- A stop between two lift blocks that run on one vertical rail. The upper lift lowers magnet rods into thin plastic sleeves on the lower one. If its drive overruns, this part must halt it before the rods touch the sleeves' ends.
- Distance from the upper block's underside to the lower block's top: 35.7 mm at working depth, 35.2 mm when the rods touch the rounding inside the sleeves' ends. A sleeve can sit 0.2 mm off its rod's axis, and is then touched at 35.4 mm.
- Upper block: a vertical hole, 5.5 mm behind its front face, from which an M3 screw stands 8.5 mm out of the underside.
- Lower block: flat top, with a 6.5 mm counterbore straight below that screw.
- A slide plate lies on the upper block's front face and hangs 21 mm below the underside. Behind the hole 18 mm is free, up to a lead screw.
- Load: 120 N, a stalled motor.
- Dry space behind the working chamber.
- One to an instrument, 300 a year.

The length is what matters here. It has to lie between 35.4 and 35.7 mm. At 35.3 it would be 0.1 mm too short: a rod that stands 0.2 mm off centre would touch its sleeve before the block lands. So the length is 35.5 ± 0.05 mm: the lift can go 0.2 mm past its working depth, and the rods still stop 0.1 mm short of the sleeves.

A rubber stop would give by an unknown part of that 0.1 mm. A block of 6061 shortens by 120 x 35.5 / (200 x 69,000) = 0.0003 mm, so it is milled from solid and anodised.

The section is 20 x 10 mm. That bridges the 6.5 mm counterbore in the lower block and leaves about 167 mm² in contact, so a stall presses with 120 / 167 = 0.7 MPa.

One M3 thread in the middle of the top holds it, tapped 9.25 mm deep for the 8.5 mm of screw. The front face stands 0.5 mm behind the slide plate. It clears the plate, yet the block can turn only about 3° on its single screw before a corner meets it, so no dowel is needed.

CAD program (build123d, mm):

```python
"""Buffer. z = 0 is the upper block's underside and y = 146 its front face; the screw stands at x = -3, y = 151.5."""

from build123d import *

REAR = 381
WALL = 4
RECESS_Y = (12, 21)
NOSE = (-29, 307)
FASCIA_TILT = 8
SCREEN_X = 74
SCREEN_UP = 57.5
BASE_Z = 38.5
BASE_T = 6
FLOOR = BASE_Z + BASE_T
PANEL_T = 1.5
PANEL_X = 168
PANEL_Y = REAR - 2
HINGE_X = 123
HINGE_Y = 13
HINGE_Z = 41.5
DOOR_T = 6
DOOR_FACE = -3.5
DROOP = 2
DOOR_BACK = DOOR_FACE - DOOR_T
LEAF_T = 2.5
ROOF = 325
BACK = 148
DECK = 102
NEST_X = (-70, 70)
NEST_Y = 84
LOCATOR_H = 16.5
PITCH = 9
HEATED = [x + (column - 6.5) * PITCH for x in NEST_X for column in (1, 6, 7, 12)]
STRIP_Z = 83
POSTS = [(x, y) for x in (-140.5, 0, 140.5) for y in (34.5, 125)]
UV_AT = (0, 44, ROOF)
LED_AT = (-45, 61, ROOF)
FILTER_AT = (50, 99)
FILTER_L = 200
FILTER_H = 20
PLENUM_H = 22
DUCT_T = 3
FAN_X = 45
CARRIAGE_X = -22.5
FRAME_T = 6.5
COMB_TOP = 214
ROD_BOTTOM = 268.5
YOKE_Y = 131
YOKE_T = 8
SLIDE_T = 7
SLIDE_Y = YOKE_Y + YOKE_T
BUFFER = 48  # the upper block's travel onto the lower one; makes the part 35.5 ± 0.05 long
SCREW_X = 6
SCREW_Y = (175, 225)
RAIL_Y = 200
TRAVERSE_Z = 92
PLATE_T, COLUMN_X, COLUMN_Y, HEAD_Z, BRACKET_X = 8, (32, 42), (152, 256), 354, 95
LIFT_X, LIFT_Y, LIFT_H, LIFT_Z = (-15.5, 16), (SLIDE_Y + SLIDE_T, 240), 35, (174, 292.5)
PLATE_X = (-30, 45)
SHIM_T = 1
BLOCK_X, GUIDE_Y, PORTAL_X, PORTAL_Y, STEEL_T = 15, 280, 174, (260, 298), 3


class Rail:
    def __init__(self, *sizes):
        self.w, self.h, self.pitch, self.block_w, self.block_l, self.block_h, self.across, self.along, self.tapped = sizes


MGN12, MGN15 = Rail(12, 8, 25, 27, 34.7, 13, 20, 15, 3.5), Rail(15, 10, 40, 32, 58.8, 16, 25, 25, 4)
CARRIAGE_Z, PORTAL_Z = FLOOR + MGN15.block_h, HEAD_Z - SHIM_T - MGN12.block_h
BOARD_T = 1.6
STANDOFF = 10
BOARD_HOLES = [(x, y) for x in (-95, 0, 95) for y in (-50, 50)]
SUPPLY_AT = (-40, 128)
EARTH_AT = (115, 170)
BOND_AT = (145, 330, FLOOR)
UP, DOWN, FORE, AFT, LEFT, RIGHT = Rot(), Rot(180, 0, 0), Rot(90, 0, 0), Rot(-90, 0, 0), Rot(0, -90, 0), Rot(0, 90, 0)
HANG = (Align.CENTER, Align.CENTER, Align.MAX)
CUT = Mode.SUBTRACT


def grid(xs, ys, zs, way=UP):
    return [Pos(x, y, z) * way for x in xs for y in ys for z in zs]


def on(places, spots):
    return [place * spot for place in places for spot in spots]


def square(a, b, z, way=UP):
    return grid((-a / 2, a / 2), (-b / 2, b / 2), [z], way)


CARRIAGE = Pos(CARRIAGE_X, 0, 0)
DOOR = Pos(0, HINGE_Y, HINGE_Z) * Rot(DROOP, 0, 0)
FACE = Pos(0, *NOSE) * Rot(90 - FASCIA_TILT, 0, 0)
SCREEN = FACE * Pos(SCREEN_X, SCREEN_UP)
BOARD = Pos(-30, PANEL_Y + PANEL_T - STANDOFF, 270) * FORE
LIFTS = [CARRIAGE * Pos(0, 0, z) for z in LIFT_Z]
YOKES = [CARRIAGE * Pos(0, 0, COMB_TOP) * Rot(0, 180, 0), CARRIAGE * Pos(0, 0, ROD_BOTTOM)]
HINGES = [Pos(x, HINGE_Y, HINGE_Z) for x in (-HINGE_X, HINGE_X)]
STRIPS = [Pos(x, NEST_Y, STRIP_Z) for x in HEATED]
FILTER, DUCT = Pos(*FILTER_AT, ROOF), Pos(*FILTER_AT, ROOF + 1)
FAN = DUCT * Pos(FAN_X, 0, PLENUM_H)
MOTORS = [*(CARRIAGE * Pos(SCREW_X, y, HEAD_Z + PLATE_T) * DOWN for y in SCREW_Y), Pos(BRACKET_X + STEEL_T, RAIL_Y, TRAVERSE_Z) * LEFT]
NUT_SEATS = [Pos(SCREW_X, y, 0) * Rot(0, 0, turn) * DOWN for y, turn in zip(SCREW_Y, (45, -45))]
NUTS = [*(lift * seat for lift, seat in zip(LIFTS, NUT_SEATS)), CARRIAGE * Pos(COLUMN_X[1], RAIL_Y, TRAVERSE_Z) * RIGHT]
BLOCKS = [*(lift * Pos(COLUMN_X[0], RAIL_Y, LIFT_H / 2) * LEFT for lift in LIFTS), CARRIAGE * Pos(BLOCK_X, GUIDE_Y, PORTAL_Z)]
LONG_BLOCK = CARRIAGE * Pos(BLOCK_X, RAIL_Y, FLOOR)
RAILS = [CARRIAGE * Pos(COLUMN_X[0], RAIL_Y, 226.5) * LEFT, Pos(15, GUIDE_Y, PORTAL_Z), Pos(10, RAIL_Y, FLOOR)]
RAIL_HOLES = range(-100, 101, MGN15.pitch), (-50, 0, 50), (-60, 20, 60)
LIFT_FLAG = Pos(26, LIFT_Y[1], LIFT_H / 2) * AFT * Rot(0, 0, 180)
FLAGS = [*(lift * LIFT_FLAG for lift in LIFTS), CARRIAGE * Pos(sum(COLUMN_X) / 2, COLUMN_Y[1], FLOOR + 6) * AFT * Rot(0, 0, -90)]
SENSORS = [*(lift * Pos(COLUMN_X[0], LIFT_Y[1] + 0.5, LIFT_H / 2 + 5) * LEFT for lift in LIFTS), CARRIAGE * Pos(COLUMN_X[0] - 6.5, COLUMN_Y[1] + 0.5, FLOOR)]
SUPPLY = Pos(SUPPLY_AT[0], PANEL_Y, SUPPLY_AT[1]) * FORE
EARTH = Pos(EARTH_AT[0], PANEL_Y + PANEL_T, EARTH_AT[1]) * FORE
LUGS = [*on([EARTH], grid([0], [0], (2, 6, 6.8))), Pos(BOND_AT) * Pos(0, 0, 0.5)]
CLIPS = [CARRIAGE * Pos(-20, 270, HEAD_Z + PLATE_T), Pos(-125, GUIDE_Y, PORTAL_Z)]


class Screws:
    def __init__(self, kind, d, length, spots):
        self.kind, self.d, self.length, self.spots = kind, d, length, spots


CAP, BUTTON, SUNK, PAN, SHOULDER, THUMB = "ISO4762", "ISO7380", "ISO10642", "TAPPING", "shoulder screw", "knurled thumb screw"
SCREWS = {
    "Hood screw": Screws(BUTTON, 4, 12, grid((-197, 197), (70, 245), [BASE_Z], DOWN)),
    "Fascia screw": Screws(PAN, 3.5, 16, grid((-164, 164), [RECESS_Y[1] + WALL], [365], AFT) + grid([-50], [RECESS_Y[1] + WALL], (355, 405), AFT)),
    "Screen screw": Screws(PAN, 2.9, 9.5, on([SCREEN], square(176, 80, -14.5, DOWN))),
    "Hinge screw": Screws(BUTTON, 3, 8, on(HINGES, grid((-18, 0, 18), [11], [FLOOR + LEAF_T - HINGE_Z]))),
    "Leaf screw": Screws(BUTTON, 3, 6, on([DOOR * Pos(x, 0) for x in (-HINGE_X, HINGE_X)], grid((-18, 0, 18), [-11], [DOOR_BACK - LEAF_T], DOWN))),
    "Handle screw": Screws(SUNK, 3, 8, on([DOOR], grid((-150, 0, 150), [-216.5], [DOOR_BACK - 3.5], DOWN))),
    "Post screw": Screws(CAP, 3, 14, [Pos(x, y, BASE_Z) * DOWN for x, y in POSTS]),
    "Locator screw": Screws(CAP, 3, 45, [Pos(x, y, DECK + LOCATOR_H - 4.5) for x, y in POSTS]),
    "Strip screw": Screws(SHOULDER, 3, 5, on(STRIPS, grid([0], (-2 * PITCH, 2 * PITCH), [0], DOWN))),
    "Liner screw": Screws(BUTTON, 4, 6, grid((-179, 179), (50, 130), [FLOOR + 1])),
    "Wall screw": Screws(BUTTON, 4, 6, grid((-155, 155), [BACK + 11], [FLOOR + 1])),
    "Roof screw": Screws(BUTTON, 4, 6, grid((-154, 154), [BACK - 10], [ROOF + 2])),
    "Fan screw": Screws(PAN, 3.5, 13, [FAN * Pos(47 * s, -18 * s, 3) for s in (-1, 1)]),
    "Duct screw": Screws(BUTTON, 4, 8, on([DUCT], square(FILTER_L + 16, 40, DUCT_T))),
    "Filter screw": Screws(THUMB, 4, 25, on([FILTER], grid((8 - FILTER_L / 2, FILTER_L / 2 - 8), [0], [-FILTER_H], DOWN))),
    "Lamp screw": Screws(BUTTON, 3, 6, on([Pos(UV_AT), Pos(LED_AT)], grid((-70, 70), [0], [1]))),
    "Frame screw": Screws(CAP, 3, 14, on(YOKES, grid((-72, -20, 20, 72), [YOKE_Y - 8], [FRAME_T / 2], FORE))),
    "Yoke screw": Screws(CAP, 4, 10, on(YOKES, [Pos(x, YOKE_Y + 4, z) * FORE for x, z in ((-9.5, 9.5), (0, 15), (9.5, 9.5))])),
    "Slide screw": Screws(CAP, 3, 14, on(LIFTS, grid((-9, 3), [SLIDE_Y], [8], FORE))),
    "Buffer screw": Screws(CAP, 3, 40, [LIFTS[1] * Pos(-3, LIFT_Y[0] + 5.5, LIFT_H - 3.5)]),
    "Lift screw": Screws(CAP, 3, 35, on(BLOCKS[:2], square(MGN15.along, MGN15.across, COLUMN_X[0] - LIFT_X[0]))),
    "Guide screw": Screws(CAP, 3, 8, on(BLOCKS[2:], square(MGN12.along, MGN12.across, MGN12.block_h + 5))),
    "Carriage screw": Screws(CAP, 3, 8, on([LONG_BLOCK], square(MGN15.along, MGN15.across, MGN15.block_h + 5))),
    "Column screw": Screws(CAP, 5, 20, on([CARRIAGE], grid([sum(COLUMN_X) / 2], (165, 235), [CARRIAGE_Z], DOWN))),
    "Head screw": Screws(CAP, 5, 20, on([CARRIAGE], grid([sum(COLUMN_X) / 2], (175, 235), [HEAD_Z + PLATE_T]))),
    "Lift rail screw": Screws(CAP, 3, 14, on(RAILS[:1], grid(RAIL_HOLES[0], [0], [MGN15.h - 4.5]))),
    "Guide rail screw": Screws(CAP, 3, 8, on(RAILS[1:2], grid(RAIL_HOLES[1], [0], [MGN12.h - 4.5]))),
    "Base rail screw": Screws(CAP, 3, 10, on(RAILS[2:], grid(RAIL_HOLES[2], [0], [MGN15.h - 4.5]))),
    "Motor screw": Screws(CAP, 3, 8, on(MOTORS[:2], square(31, 31, 4.5))),  # NEMA 17
    "Traverse screw": Screws(CAP, 3, 6, on(MOTORS[2:], square(31, 31, STEEL_T))),  # NEMA 17
    "Nut screw": Screws(CAP, 3, 10, on(NUTS, grid([0], (-9.5, 9.5), [3.5]))),
    "Flag screw": Screws(BUTTON, 3, 6, on(FLAGS, grid((25, 35), [0], [1]))),
    "Sensor screw": Screws(CAP, 3, 8, on(SENSORS, grid([0], (-9.5, 9.5), [3]))),
    "Shutter screw": Screws(BUTTON, 3, 6, on([CARRIAGE], grid((-1, 35), [COLUMN_Y[0]], (CARRIAGE_Z + PLATE_T / 2, HEAD_Z + PLATE_T / 2), FORE))),
    "Cover screw": Screws(BUTTON, 3, 6, on([CARRIAGE], grid([PLATE_X[0] - 1], [170], (CARRIAGE_Z + PLATE_T / 2, HEAD_Z + PLATE_T / 2), LEFT)
                                           + grid([sum(COLUMN_X) / 2], [COLUMN_Y[1] + 1], (130, 270), AFT))),
    "Clip screw": Screws(BUTTON, 3, 6, on(CLIPS, [Pos(10, 0, 1.5)])),
    "Portal screw": Screws(CAP, 5, 8, grid((-PORTAL_X - 16, PORTAL_X + 16), (PORTAL_Y[0] + 8, PORTAL_Y[1] - 8), [FLOOR + STEEL_T])),
    "Bracket screw": Screws(CAP, 5, 8, grid([BRACKET_X + 22], (RAIL_Y - 27, RAIL_Y + 27), [FLOOR + STEEL_T])),
    "Panel screw": Screws(BUTTON, 4, 8, grid((7 - PANEL_X, PANEL_X - 7), [PANEL_Y + PANEL_T], (75, 235, 400), AFT)),
    "Supply screw": Screws(BUTTON, 4, 6, on([SUPPLY], square(150, 50, -PANEL_T, DOWN))),
    "Earth screw": Screws(CAP, 4, 6, [LUGS[3] * Pos(0, 0, 0.8)]),
    "Board screw": Screws(BUTTON, 3, 6, [BOARD * Pos(x, y, BOARD_T) for x, y in BOARD_HOLES]),
}
THREAD_PITCH = {3: 0.5, 4: 0.7, 5: 0.8}


def block(xs, ys, zs, mode=Mode.ADD):
    with Locations((min(xs), min(ys), min(zs))):
        Box(max(xs) - min(xs), max(ys) - min(ys), max(zs) - min(zs), align=Align.MIN, mode=mode)


def bore(spots, d, depth, place=UP, align=HANG):
    with Locations(*on([place.inverse()], spots)):
        Cylinder(d / 2, depth, align=align, mode=CUT)


def tap(*names, place=UP, through=False):
    """Tapped 1.5 pitches past the screw's tip and drilled 2 further, or right through; a pilot hole for a tapping screw."""
    for s in map(SCREWS.get, names):
        if s.kind == PAN:
            bore(s.spots, round(0.8 * s.d, 1), s.length + 1, place)
        else:
            bore(s.spots, s.d, s.length + (6 if through else 1.5 * THREAD_PITCH[s.d]), place)
            bore(s.spots, s.d - THREAD_PITCH[s.d], s.length + 3.5 * THREAD_PITCH[s.d], place)


with BuildPart() as p:
    block((-13, 7), (LIFT_Y[0] + 0.5, LIFT_Y[0] + 10.5), (LIFT_Z[0] + LIFT_H + BUFFER - LIFT_Z[1], 0))
    tap("Buffer screw", place=LIFTS[1])

result = p.part
```
